The nose of the tug runs on two castor wheels, one on each side of a block that rocks in a fork, so both wheels stay on an uneven floor. Design the block; we need five a year.

Heights are from the ground. The wheel axle is 40 mm thick and lies across at 125 mm. Directly above it, at 185 mm, a 30 mm pin lies lengthwise, in two pressed-in bushes of 34 mm outside diameter and 30 mm length. The fork's lugs stand 46 mm ahead of and behind the axle's middle. The underside of the fork plate is at 275 mm.

The spacers beside the wheels begin 40 mm either side of the middle. Rocking must end at 4 degrees each way, without extra stops.

The nose rests on the wheels with about 16 kN and reaches about 27 kN when braking. Keep at least 70 mm clear of the ground.

Two crossing bores and a stop are all this part has to offer, so a plain block will do: S355 flat bar, sawn oversize, milled to size and bored both ways. It is 90 mm long between the lugs, with 1 mm of play at each end, and 80 mm wide between the spacers.

Its height makes the stop. The top is at 272.4 mm, 2.6 mm under the fork. Tilted by 4 degrees, the upper edge, 40 mm off the middle, rises to 275 and meets the plate. No separate piece is needed, but a sawn top won't do: half a millimetre too high, it would end the rocking at 3.2 degrees.

The bores are 60 mm apart, which leaves 23 mm of steel between the 40 mm axle hole and the 34 mm bush hole. Below the axle another 15 mm remain, and the underside is 90 mm above the ground. Two 30 mm bushes carry 27 kN at 15 MPa. All four mouths are chamfered 1 mm, so that bushes and axle start straight.

CAD program (build123d, mm):

```python
"""Castor block. Drawn about the wheel axle, which lies along y; the rocking pin lies along x."""

from build123d import *

UP = (Align.CENTER, Align.CENTER, Align.MIN)
LEAD = 1  # lead-in chamfers
CASTOR_WHEEL, CASTOR_BEARING = (250, 80), (40, 80, 18)  # bearing 6208
BLOCK = (90, 80)
BLOCK_BOTTOM = 90
BLOCK_TOP = 272.4
CASTOR_PIN_Z = 185
CASTOR_BUSH_D = 34
CASTOR_AXLE_Z = CASTOR_WHEEL[0] / 2


def lead_in(part, d, top_only=False):
    """Chamfers the mouths of the bores of one diameter."""
    mouths = part.edges().filter_by(GeomType.CIRCLE).filter_by(lambda e: abs(e.radius - d / 2) < 0.001)
    chamfer(mouths.group_by(Axis.Z)[-1] if top_only else mouths, LEAD)


with BuildPart() as block:
    with Locations((0, 0, BLOCK_BOTTOM - CASTOR_AXLE_Z)):
        Box(*BLOCK, BLOCK_TOP - BLOCK_BOTTOM, align=UP)
    Cylinder(CASTOR_BEARING[0] / 2, BLOCK[1], rotation=(90, 0, 0), mode=Mode.SUBTRACT)
    with Locations((0, 0, CASTOR_PIN_Z - CASTOR_AXLE_Z)):
        Cylinder(CASTOR_BUSH_D / 2, BLOCK[0], rotation=(0, 90, 0), mode=Mode.SUBTRACT)
    lead_in(block, CASTOR_BEARING[0])
    lead_in(block, CASTOR_BUSH_D)

result = block.part
```
